Design the screw cap for the wide neck of a 15 L water jug. It is opened by hand several times a day, and it carries a gasket and a vent plug.
- Neck: male thread 100 mm at the root, 103.6 mm at the crest, which is 1.2 mm wide, flanks leaning 30° each, 6 mm pitch, 1.75 turns, starting 14.8 mm below the neck's top. The top is a flat land from 90 to 97.4 mm across. A bead begins 19.3 mm below it.
- Gasket: soft ring, 91.6 mm inside and 100 mm outside, with a base 1.6 mm thick. Its lip stands 4 mm high free and works at 3.2 mm. It must stay in the cap, and must not be crushed flat.
- Vent plug: a 4.5 mm bung, and 17 mm beside it a 5.4 mm anchor stalk that spans 2 mm. Both need a tight hole.
- Cold drinking water, 0.1 bar.
- 100,000 a year; the moulds have no unscrewing cores.

Polypropylene suits drinking water and moulds well in a shallow cap, 23 mm high with a 2 mm top. Twelve low ribs give wet hands a grip.

The mould can't unscrew, so the cap is moulded with a plain bore and its thread is cut on a lathe. The groove overlaps the neck's thread by about 1.3 mm and leaves 0.4 mm of radial clearance, which a blown neck needs.

The gasket sits in a groove under the top. A bead 99.3 mm across holds its 100 mm edge, and an inner rib supports its bore. That rib is 2.9 mm deep: it meets the neck's land 0.3 mm after the lip reaches its working height, and so ends the turn before the lip is pressed flat.

The vent hole is 4 mm and the anchor's hole 5 mm, both smaller than the soft plug. The anchor's hole is countersunk on top to lead it in.

The model, in CadQuery:

```python
"""Cap, from the underside of its top, which lies 3.2 mm above the neck's top when closed.

RIM_Z (the neck's top), NECK_THREAD_Z and CAP_Z are heights above the jug's foot.
"""

from math import radians, tan
import cadquery as cq

DRAFT = 1
SQUEEZE = 0.8  # fitted thickness of a seal over its free thickness


class Thread:
    def __init__(self, crest, tip, bore, pitch, flat, play, flank):
        self.crest, self.tip, self.bore = crest, tip, bore
        self.pitch, self.flat, self.play, self.flank = pitch, flat, play, flank


NECK = Thread(51.8, 50.4, 52.2, 6, 1.2, 1.2, 30)
RIM_Z = 394.8
NECK_THREAD_Z, NECK_TURNS = 380, 1.75
CAP_R, CAP_H, CAP_T, CAP_RIBS = 54.2, 23, 2, 12
GASKET_RI, GASKET_RO, GASKET_T, GASKET_H = 46, 50, 1.6, 4  # base, and height over its lip
CAP_STOP = 2.9  # the rib inside the gasket meets the neck's land before the lip is pressed flat
CAP_Z = RIM_Z + SQUEEZE * GASKET_H
CAP_GROOVE = (NECK, NECK_THREAD_Z - CAP_Z - NECK.pitch, NECK_TURNS + 1.25)  # thread, start, turns
VENT_X = 32
ANCHOR_X = 15
VENT_D = 4
ANCHOR_D = 5


def turned(*points):
    """A solid of revolution about Z through points (radius, height)."""
    return cq.Workplane("XZ").polyline(points).close().revolve(360, (0, 0, 0), (0, 1, 0))


def coil(thread, z, turns, foot, crest, flat):
    """A trapezoid wound about Z, starting at +X at height z."""
    half = flat / 2 + (crest - foot) * tan(radians(thread.flank))
    helix = cq.Wire.makeHelix(thread.pitch, thread.pitch * turns, crest)
    return (
        cq.Workplane("XZ")
        .polyline([(foot, -half), (crest, -flat / 2), (crest, flat / 2), (foot, half)])
        .close()
        .sweep(helix, isFrenet=True)
        .translate((0, 0, z))
    )


def groove_sizes(thread):
    """The width of a female thread's root, and how far above the male ridge it lies when their flanks bear."""
    return thread.flat + thread.play - 2 * (thread.bore - thread.crest) * tan(radians(thread.flank)), thread.play / 2 - 0.02


def groove(thread, z, turns):
    width, above = groove_sizes(thread)
    return coil(thread, z + above, turns, thread.tip - 0.1, thread.bore, width)


def cap_blank():
    edge = CAP_T - CAP_H
    seat, bead = GASKET_RO + 0.2, GASKET_RO - 0.35  # the gasket snaps behind a bead, round a rib
    body = (
        cq.Workplane("XY", origin=(0, 0, edge))
        .circle(CAP_R)
        .extrude(CAP_H, taper=DRAFT)
        .edges(">Z")
        .fillet(4)
    )
    # grip ribs
    rib = turned((0, edge), (2.3, edge), (1.9, -4), (0.6, -2.2), (0, -2.2)).val()
    ribs = (
        cq.Workplane("XY")
        .polarArray(CAP_R - 1.5, 0, 360, CAP_RIBS)
        .eachpoint(lambda loc: rib.moved(loc), True)
    )
    cavity = turned(
        (0, 0), (seat, 0), (seat + 0.05, -GASKET_T), (bead, -GASKET_T - 0.4), (bead + 0.05, -GASKET_T - 0.7),
        (NECK.tip, -GASKET_T - 1.4), (NECK.tip + 0.15, edge + 1.5), (NECK.bore + 0.1, edge), (0, edge),
    ).edges(">Z").fillet(0.4)
    stop = turned((GASKET_RI - 1.3, 0), (GASKET_RI, 0), (GASKET_RI, -CAP_STOP), (GASKET_RI - 1, -CAP_STOP))
    return (
        body.union(ribs)
        .cut(cavity)
        .union(stop)
        .copyWorkplane(cq.Workplane("XY", origin=(0, 0, CAP_T)))
        .pushPoints([(VENT_X, 0)])
        .hole(VENT_D)
        .pushPoints([(ANCHOR_X, 0)])
        .cskHole(ANCHOR_D, ANCHOR_D + 1, 82)
    )


result = cap_blank().cut(groove(*CAP_GROOVE).rotate((0, 0, 0), (0, 0, 1), 90))
```
